A rotating ring that keeps coolant from the front bearings of a 40,000 rpm spindle. Zero is the shaft's shoulder, positive toward the motor.

- Shaft: 17.003 mm journal; the ring sits against the shoulder
- Bearing: face at 9.5; inner ring 21.2 mm outside, which must be clamped; the outer ring, from 25.8 mm, stands still
- Fixed cover round it: bore 20.4 mm to −0.5, 23.4 to 2, 26 to 9.5
- Dry air enters through eight 2.5 mm holes in the cover at 6.1. It must go forward and leave at the nose through 6.4 mm²; passages before that need four times the area.
- Axial load: 3,600 N clamping, 150 N drilling thrust
- The rotor's front balance correction has to be made on this ring
- 1,500 a year

Air should find it easy to go forward and hard to go back. The two front steps, 22.6 and 25.2 mm, stand 0.4 mm off the cover. The tighter one is about π × 23 × 0.4 = 29 mm², over four times the outlet. The rear step, 25.7 mm, leaves only 0.15 mm toward the bearings. A round groove 3 mm wide lies under the air holes and spreads their jets round the ring.

Three radial M2 holes in the groove's floor take balancing screws, in 3 mm of wall.

The ring also passes the clamping force. A short 20 mm hub touches the inner ring alone, and 3,600 N on its 87 mm² is 41 MPa. The end faces are ground parallel, since any error would tilt the bearing. Coolant mist reaches it, so it is 420 stainless, turned, hardened to 50 HRC and ground.

The model, in build123d:

```python
"""Labyrinth ring."""

from build123d import *

EDGE = 0.2
CLOSE = 0.005
FRONT_BORE = 17
FRONT_JOURNAL = FRONT_BORE + 0.003
FRONT_Z = 10.5
MAZE_D = (20.4, 23.4, 26)
RING_X = 1  # shaft shoulder; this and FRONT_Z count from the housing's front face, the ring's own z from the shoulder
RING_L = FRONT_Z - RING_X
OUTER_GAP, INNER_GAP = 0.4, 0.15
RING_D = (MAZE_D[1] - 2 * OUTER_GAP, MAZE_D[2] - 2 * OUTER_GAP, MAZE_D[2] - 2 * INNER_GAP)
RING_STEP_Z, RING_GROOVE_D, RING_GROOVE_Z, RING_GROOVE_W, RING_HUB_Z = 2.5, 23, 5.5, 3, 9
RING_BORE = FRONT_JOURNAL + CLOSE
ABUTMENT_D = 20
TRIM_D = 2
TRIM_ANGLES = (0, 120, 240)


def section(*corners):
    """The half section of a round piece, from (diameter, z) corners."""
    with BuildSketch(Plane.XZ) as sketch:
        with BuildLine():
            Polyline([(d / 2, z) for d, z in corners], close=True)
        make_face()
    return sketch.sketch


def land(d, start, end, front=0, back=0):
    """The corners of one diameter with its chamfers; negative chamfers open a bore."""
    first = [(d - 2 * front, start), (d, start + abs(front))] if front else [(d, start)]
    last = [(d, end - abs(back)), (d - 2 * back, end)] if back else [(d, end)]
    return first + last


def to_axis(corners):
    """The half section between an outline and the axis."""
    return section((0, corners[0][1]), *corners, (0, corners[-1][1]))


def trim_places(d, z):
    """On diameter d, facing outward."""
    return [Rot(Z=angle) * Location((d / 2, 0, z), (0, 90, 0)) for angle in TRIM_ANGLES]


with BuildPart() as ring:
    revolve(to_axis(land(RING_D[0], 0, RING_STEP_Z, front=EDGE)
                    + land(RING_D[1], RING_STEP_Z, RING_GROOVE_Z)
                    + land(RING_D[2], RING_GROOVE_Z, RING_HUB_Z)
                    + land(ABUTMENT_D, RING_HUB_Z, RING_L)), Axis.Z)
    revolve(to_axis(land(RING_BORE, 0, RING_L, front=-EDGE)), Axis.Z, mode=Mode.SUBTRACT)
    with Locations((0, 0, RING_GROOVE_Z)):  # spreads the air round the shaft
        Torus((RING_GROOVE_D + RING_GROOVE_W) / 2, RING_GROOVE_W / 2, mode=Mode.SUBTRACT)
    with Locations(trim_places(RING_GROOVE_D, RING_GROOVE_Z)):
        Hole(TRIM_D / 2, RING_GROOVE_D - RING_BORE)

result = ring.part
```
